- Guides one end of a stack of plastic discs on the axle of a ground-driven roller. At one end it must lock to the axle; at the other it must slide, as the stack changes length by up to 5 mm with temperature.
- Datum: outer face of the stack's steel end plate, 2 mm thick with a 25.4 mm hole. The part stays fixed to it for good.
- Axle: 25 mm, stainless steel.
- The lock is one M6 x 10 mm set screw, which should not stand out.
- Tie rods with 16 mm springs stand on a 200 mm circle; the machine's side frame is 44 mm from the datum.
- Load: 390 N along the axle when the roller skids sideways.
- Wet grass. 60 a year, preferably one shape for both ends.

One shape can do both jobs if the lock is only a screw: fitted at one end, left out at the other. The 25.2 mm bore lets the free end slide on the 25 mm axle as the stack grows and shrinks.

The outside is 45 mm, which leaves a wall of 9.9 mm. The 10 mm set screw therefore ends almost flush, with thread along its whole length to hold the 390 N side load. The M6 hole is 10 mm from the plate, clear of the weld.

It is 16 mm long, far more guidance than the 2 mm plate's own hole could give, and still well short of the side frame.

I turn it from S235 bar, which welds readily to the plate, and zinc-plate it against wet grass. The outer edge has a 1 mm chamfer; the welded edge stays square.

The model, in CadQuery:

```python
"""Roller collar."""

import cadquery as cq

COLLAR = (45, 16)
ROLLER_AXLE_D = 25

COLLAR_BORE = ROLLER_AXLE_D + 0.2

collar = (
    cq.Workplane("XY")
    .circle(COLLAR[0] / 2)
    .extrude(COLLAR[1])
    .faces(">Z")
    .edges()
    .chamfer(1)
    .faces(">Z")
    .workplane()
    .hole(COLLAR_BORE)
)

collar_screw = cq.Workplane("YZ", origin=(0, 0, 10)).circle(6 / 2).extrude(COLLAR[0] / 2)

result = collar.cut(collar_screw)
```
